A robot's brush deck is raised on parallel links, two on each side, and has to stay level as it moves. Please design the link.

Its two pivots are 100.8 mm apart. Each turns on an 8 mm shoulder, 10 mm long, in a flanged polymer bush: 10 mm outside, 9.5 mm long overall, with a 1 mm flange. The bushes are pressed into the link.

In use the link swings about 11° below level and 7° above it. The second link of the pair runs parallel, its pivots 40 mm higher, and a plate lies 15 mm below the lower link's fixed pivot and ends 11 mm ahead of it. When the lift actuator stalls, one link may see 400 N along its length. Water and detergent drip on it. We need 8,000 a year, four for each robot.

Level lifting depends on equal centre distances, so the two holes matter more than the shape round them. The link is a flat bar with round ends, laser-cut from 6061-T6 plate, which stands water without a coating. Both holes are then reamed to 10 mm for the bushes.

The plate is 8 mm thick. A bush has 8.5 mm behind its flange, so nearly its whole length is gripped, and the 9.5 mm bush keeps 0.5 mm of play on the 10 mm shoulder.

A width of 20 mm leaves 5 mm round each bush to hold the press fit. It also leaves room above the plate and between the two links. At the hole the section is (20 − 10) × 8 = 80 mm², and 400 N gives 5 MPa. Load therefore doesn't set the size. The link has no left or right, so one piece serves all four places.

The part in CadQuery (millimetres):

```python
"""Lift link. It lies flat on z = 0, with one pivot at the origin and the other on +X."""

import math
import cadquery as cq

LINK_REACH = 100
DECK_LIFT = 25
LINK_T = 8
LINK_L = math.hypot(LINK_REACH, DECK_LIFT / 2)

link = (
    cq.Workplane("XY")
    .center(LINK_L / 2, 0)
    .slot2D(LINK_L + 20, 20)
    .rarray(LINK_L, 1, 2, 1)
    .circle(10 / 2)
    .extrude(LINK_T)
)

result = link
```
